The front hand of someone using a bench plane rests on this knob, pressing down and steering. Heights are from the floor that it stands on.
- Floor: flat iron, with a raised ring round the knob, 32.5 mm inside at the bottom and 3 mm high.
- In the middle, a boss 11 mm high: 14 mm across at the top, 15.2 at the foot, with a 2 mm fillet.
- An M6 rod rises from the boss to 52.5 mm.
- A round nut, 11 mm across and 17 mm long with a 1.5 mm dome, needs 7 mm of the rod and should finish level with the knob's top.
- Press of 100 N; warm and smooth to the palm.
- It must not rock, and must allow for the seasons.
- Keep within the plane's 54 mm width. 10,000 a year.

Rosewood suits the palm and wears well. The knob is turned with the grain along its axis, bored and lacquered.

It stands 61.5 mm high. The head is 39 mm across, and a waist of 19 mm gives the fingers a hold while leaving 6 mm of wood round the 7 mm bore.

Only the rim of the foot touches the floor, so that it can't rock on the boss. The recess is 16.5 mm across and 12 mm deep, 1 mm more than the boss, and its mouth is chamfered 1.5 mm to clear the fillet. The foot is 30.6 mm across, leaving nearly 1 mm to the ring all round for swelling.

The nut's seat is at 45.5 mm, which leaves the 7 mm of rod that it needs. Its counterbore is 11.5 mm across and 16 mm deep, so the edge of the dome lies 0.5 mm below the rim and its crown 1 mm above.

The model, in CadQuery:

```python
"""Knob. Here z = 0 is the plane's sole, 4 mm below the floor that the knob stands on."""

import math

import cadquery as cq

FLOOR = 4
KNOB_BOSS_TOP = 15
KNOB_TOP, KNOB_FOOT = 65.5, 15.3
KNOB_STEM, KNOB_RADII = [(KNOB_FOOT, FLOOR), (KNOB_FOOT, 7.5), (17.5, 10), (9, 21), (10, 29), (15.5, 36)], [3.5, 2, 11, 8]
NUT_DOME = 1.5
NUT_SEAT = 11.5
NUT_L = 17
BORE_D = 7
RECESS_D = 16.5
SINK = 1.5
KNOB_NUT = KNOB_TOP + NUT_DOME - NUT_L - 0.5 - KNOB_BOSS_TOP


def knob_profile():
    """The knob's outside, from the foot up."""
    line = cq.Workplane("XZ").moveTo(*KNOB_STEM[0])
    stem = [cq.Vector(*p) for p in KNOB_STEM]
    for before, corner, after, radius in zip(stem, stem[1:], stem[2:], KNOB_RADII):
        back, ahead = (before - corner).normalized(), (after - corner).normalized()
        setback = radius / math.tan(back.getAngle(ahead) / 2)
        start, end = corner + back * setback, corner + ahead * setback
        line = line.lineTo(start.x, start.y).tangentArcPoint((end.x, end.y), relative=False)
    return line.lineTo(*KNOB_STEM[-1]).tangentArcPoint((NUT_SEAT / 2, KNOB_TOP), relative=False)


seat, recess = KNOB_BOSS_TOP + KNOB_NUT, KNOB_BOSS_TOP + 1
result = (
    knob_profile()
    .lineTo(NUT_SEAT / 2, seat)
    .lineTo(BORE_D / 2, seat)
    .lineTo(BORE_D / 2, recess)
    .lineTo(RECESS_D / 2, recess)
    .lineTo(RECESS_D / 2, FLOOR + SINK)
    .lineTo(RECESS_D / 2 + SINK, FLOOR)
    .close()
    .revolve(360, (0, 0, 0), (0, 1, 0))
)
```
